The lift in our tower runs on two upright guide rails, and each rail needs a post in the welded side frame. Heights count from the post's lower end.

A foot plate closes the bottom. The top meets the underside of a beam at 2,880 mm. Horizontal sills, 60 mm square, join it from both sides, centred at 350 mm. On its inner face it carries a 25 mm wide steel rail bed from 140 to 2,820 mm, which is welded on first and then drilled and tapped M6 right through, every 60 mm from 160 mm up. On the outer face an electrical cabinet needs M6 threads at 150 and 740 mm.

The belt's lower wheel presses the post with 800 N, 48 mm inward from its centre line. A tote rolling on at one end makes the two guide blocks, 240 mm apart, push 200 N each in opposite directions. One pattern for both sides; 400 a year.

The loads are small. 800 N on the 660 mm² of a 60 x 60 x 3 tube is about 1 MPa. Its offset, 38 N m on 11,700 mm³, adds 3 MPa, and the guide blocks' couple of 48 N m another 4 MPa. So the section follows from the joints: 60 mm is flush with the sills on both faces, and leaves 11.5 mm of flat wall on each side of the rail bed for its welds. S235 tube is sawn to 2,880 mm.

The bed is tapped after welding, when the post is already behind it. The post therefore has forty-five 9 mm holes on the same 60 mm pitch, so that drill and tap run out into free space and do not cut the wall.

A 3 mm wall gives an M6 screw too little thread, so the two cabinet points are 9 mm holes for rivet nuts. They are in every post, and the same piece serves either side.

CAD program (CadQuery, mm):

```python
"""Guide post."""

import cadquery as cq

CLEAR = {3: 3.4, 4: 4.5, 5: 5.5, 6: 6.6, 8: 9, 10: 11}
RIVET_NUTS = {4: (6, 3, 9), 5: (7, 3.5, 10), 6: (9, 3, 12), 8: (11, 6, 15)}  # hole; depths at which the thread begins and ends
WAIST_Z = 960
POST, POST_WALL = 60, 3
GUIDE_Z = 640
BEAM_Z, SILL_Z = 3550, WAIST_Z + POST / 2
RAIL_GRID = 60
LIFT_RAIL_Z, LIFT_RAIL = 780, 2680
LIFT_RAIL_HOLES = range(20, LIFT_RAIL, RAIL_GRID)
CABINET_SCREWS = [(-200, SILL_Z), (200, SILL_Z), (0, 790), (0, 1380)]


def tube(size, length):
    w, h, wall = size
    outer = cq.Workplane("XY").rect(w, h).extrude(length).edges("|Z").fillet(2 * wall)
    inner = cq.Workplane("XY").rect(w - 2 * wall, h - 2 * wall).extrude(length).edges("|Z").fillet(wall)
    return outer.cut(inner)


SQUARE = (POST, POST, POST_WALL)
NUT_SEATS = [(0, z - GUIDE_Z) for x, z in CABINET_SCREWS if x == 0]  # walls too thin to tap

rail_holes = (
    cq.Workplane("XZ", origin=(0, -POST / 2, 0))
    .pushPoints([(0, LIFT_RAIL_Z + z - GUIDE_Z) for z in LIFT_RAIL_HOLES])
    .circle(CLEAR[8] / 2)
    .extrude(-POST_WALL)
)
nut_holes = (
    cq.Workplane("XZ", origin=(0, POST / 2, 0))
    .pushPoints(NUT_SEATS)
    .circle(RIVET_NUTS[6][0] / 2)
    .extrude(POST_WALL)
)

result = (
    tube(SQUARE, BEAM_Z - POST / 2 - GUIDE_Z)
    .cut(rail_holes)  # the rail bed's tap runs out here
    .cut(nut_holes)
)
```
